- Drives the hollow reducer of a robot's elbow from a motor that lies beside the joint.
- Datum: the reducer's input face, z 0 (mm).
- Reducer's input hub: 72 across, end face at z 8, with a 51.96 pilot 3 high and six M5 threads on a 63 circle.
- Motor pinion: module 1.5, 21 teeth, 20° pressure angle, z 7.5–24, centre 79.5 from the axis.
- A fixed tube 40 across passes through the middle.
- Chamber: 166 across, roof at z 30.
- Torque on this gear: 15 N m rated, 46 N m peak; up to 708 rpm, in grease.
- The reducer behind it divides any play by 32.5.
- 300 a year.

The centre distance sets the teeth: 2 × 79.5 / 1.5 − 21 = 85. At peak torque a tooth takes 46 / 0.064 = 720 N. With a form factor of 0.44 that is 720 / (14 × 1.5 × 0.44) = 78 MPa at the root, so a 14 mm face is ample. It lies wholly within the pinion's width.

Wear matters more than strength in a joint that reverses all day. Hence 16MnCr5, hobbed and case-hardened.

A 52 mm recess, 4 mm deep and ground after hardening, centres the gear on the hub's pilot. The 44 mm bore clears the fixed tube by 2 mm. Six counterbores, 5.5 mm deep, sink the M5 heads below the face.

Each tooth is 0.1 mm thin, which lets the gears run freely; the reducer makes that play negligible.

CAD program (CadQuery, mm):

```python
"""J3 centre gear."""

import math
import cadquery as cq

LEAD = 0.5  # lead-in chamfer
BACKLASH = 0.1  # off each tooth ahead of a reducer, which divides it
PILOT = 3

module, wheel, face = 1.5, 85, 14
bore, pilot = 44, 52
hub_top, hub_circle, hub_screw = 8, 63, 5
screw_clear = 5.5  # ISO 273
screw_head = 8.5  # ISO 4762


def half_tooth(module, teeth, r, backlash):
    """Half the angle, in radians, that a 20 degree involute tooth fills at radius r."""
    pitch = module * teeth / 2
    base = pitch * math.cos(math.radians(20))

    def involute(radius):
        a = math.acos(min(1, base / radius))
        return math.tan(a) - a

    return (math.pi * module / 2 - backlash) / 2 / pitch + involute(pitch) - involute(r)


def spur_teeth(module, teeth, z, backlash):
    pitch = module * teeth / 2
    root, tip = pitch - 1.25 * module, pitch + module

    def at(r, side, k):
        a = 2 * math.pi * k / teeth + side * half_tooth(module, teeth, r, backlash)
        return (r * math.cos(a), r * math.sin(a))

    outline = cq.Workplane("XY", origin=(0, 0, z[0])).moveTo(*at(root, -1, 0))
    for k in range(teeth):
        if k > 0:
            outline = outline.lineTo(*at(root, -1, k))
        outline = (
            outline.threePointArc(at(pitch, -1, k), at(tip, -1, k))
            .lineTo(*at(tip, 1, k))
            .threePointArc(at(pitch, 1, k), at(root, 1, k))
        )
    return outline.close().extrude(z[1] - z[0])


z0, z1 = hub_top, hub_top + face
tip_r = (module * (wheel + 2) + 0.02) / 2
step = z0 + PILOT + 1

gear = (
    cq.Workplane("XZ")
    .polyline([
        (pilot / 2, z0 + LEAD),
        (pilot / 2 + LEAD, z0),
        (tip_r - LEAD, z0),
        (tip_r, z0 + LEAD),
        (tip_r, z1 - LEAD),
        (tip_r - LEAD, z1),
        (bore / 2 + LEAD, z1),
        (bore / 2, z1 - LEAD),
        (bore / 2, step),
        (pilot / 2, step),
    ])
    .close()
    .revolve(360, (0, 0, 0), (0, 1, 0))
)

# counterbored screws
gear = (
    gear.faces(">Z")
    .workplane(origin=(0, 0, z1))
    .polarArray(hub_circle / 2, 30, 360, 6)
    .cboreHole(screw_clear, screw_head + 1, hub_screw + 0.5)
)

result = gear.intersect(spur_teeth(module, wheel, (z0, z1), BACKLASH))
```
